Design the closure for the lower end of a gripper's sprung guide, which hangs directly over food. Depths are measured from the lower face of the guide bush.
- The bush has a male M18 × 1 thread from 3 to 11.5 mm above that face, with a plain nose below it. The head's plate starts 13 mm above.
- A 12 mm stem comes out of the bush by 10 mm at full travel, many times an hour, and pumps air as it moves.
- A coil spring, 8.5 mm outside, stands in the stem and needs its lower seat at 12.5 mm. It pushes with up to 20 N and must be compressed while this part goes on.
- A hex key for other screws passes just underneath: end above 16 mm.
- Finger blocks leave a clear square of 37 mm round the axis.
- Dust from the slide must stay inside.

The cap is turned, drilled and tapped from 6061 bar, 21 mm across, which leaves 1.5 mm of wall round the thread. The rim reaches 11 mm up the bush and stays 2 mm short of the plate, so it tightens on the bush's end face.

Inside, a room of 13 × 11 mm takes the stem's 10 mm with 1 mm to spare. A 9 mm recess, 1.5 mm deeper, centres the spring at 12.5 mm. The floor is 2 mm thick and the cap ends at 14.5 mm, clear of the key.

The air that the stem pushes out leaves by a 1.5 mm hole in the side, 5 mm down. It stands well above the floor, where coarse dust collects. Fine dust would leave by an open hole: the plunging stem drives the air up past itself at nearly six times its own speed, then out over the food. So the outer 3 mm of the vent is opened to 5 mm for a sintered stainless filter disc, 5 mm across, 2 mm thick and 10 µm fine, pressed in against the 1 mm of wall left behind it and staked. The lower 6 mm is milled to a 17 mm hexagon, so a socket from below can push against the spring and turn the cap at once.

CAD program (CadQuery, mm):

```python
"""Bush cap."""

import math

import cadquery as cq

EDGE = 0.4  # chamfer on the rim and the thread's mouth
PLUNGE = 10
CAP_THREAD, CAP_PITCH, CAP_D, CAP_RIM, CAP_TAP = 18, 1, 21, 11, 9.3
CAP_ROOM_D, CAP_ROOM, CAP_RECESS, CAP_FLOOR = 13, PLUNGE + 1, 1.5, 2
CAP_AF, CAP_HEX_H, CAP_CHAMFER, VENT_D, VENT_Z = 17, 6, 1.2, 1.5, -5
FILTER_D, FILTER_SEAT = 5, 3  # the vent's filter disc is 2 thick; the outer 1 mm is for staking
CAP_SEAT = -CAP_ROOM - CAP_RECESS
CAP_END = CAP_SEAT - CAP_FLOOR
SPRING_BORE = 9

CAP_RIM_PROFILE = [(CAP_D / 2 - EDGE, CAP_RIM), (CAP_D / 2, CAP_RIM - EDGE)]
CAP_END_PROFILE = [(CAP_AF / 2 - EDGE, CAP_END), (CAP_D / 2, CAP_END + CAP_CHAMFER)]
VENT = (0, CAP_D / 2, VENT_Z)

cap = (
    cq.Workplane("XZ")
    .polyline([(0, CAP_RIM), *CAP_RIM_PROFILE, *CAP_END_PROFILE[::-1], (0, CAP_END)])
    .close()
    .revolve(360, (0, 0), (0, 1))
)
cap = (
    cap.copyWorkplane(cq.Workplane("XY", origin=(0, 0, CAP_RIM)))
    .circle((CAP_THREAD - CAP_PITCH) / 2)
    .cutBlind(-CAP_RIM)
    .copyWorkplane(cq.Workplane("XY", origin=(0, 0, CAP_RIM)))
    .circle(CAP_THREAD / 2)
    .cutBlind(-CAP_TAP)
    .faces(">Z")
    .edges(cq.selectors.RadiusNthSelector(0))
    .chamfer(EDGE)
)

# Room for the plunging stem, with the spring's seat in its floor; the vent, with a seat for its filter disc, stands above the floor
cap = (
    cap.copyWorkplane(cq.Workplane("XY"))
    .circle(CAP_ROOM_D / 2)
    .cutBlind(-CAP_ROOM)
    .copyWorkplane(cq.Workplane("XY"))
    .circle(SPRING_BORE / 2)
    .cutBlind(CAP_SEAT)
    .copyWorkplane(cq.Workplane("XZ", origin=VENT))
    .circle(VENT_D / 2)
    .cutBlind(CAP_D / 2)
    .copyWorkplane(cq.Workplane("XZ", origin=VENT))
    .circle(FILTER_D / 2)
    .cutBlind(FILTER_SEAT)
)

# Hexagon for a socket
cap = cap.cut(
    cq.Workplane("XY", origin=(0, 0, CAP_END))
    .circle(CAP_D)
    .polygon(6, CAP_AF / math.cos(math.pi / 6))
    .extrude(CAP_HEX_H)
)

result = cap
```
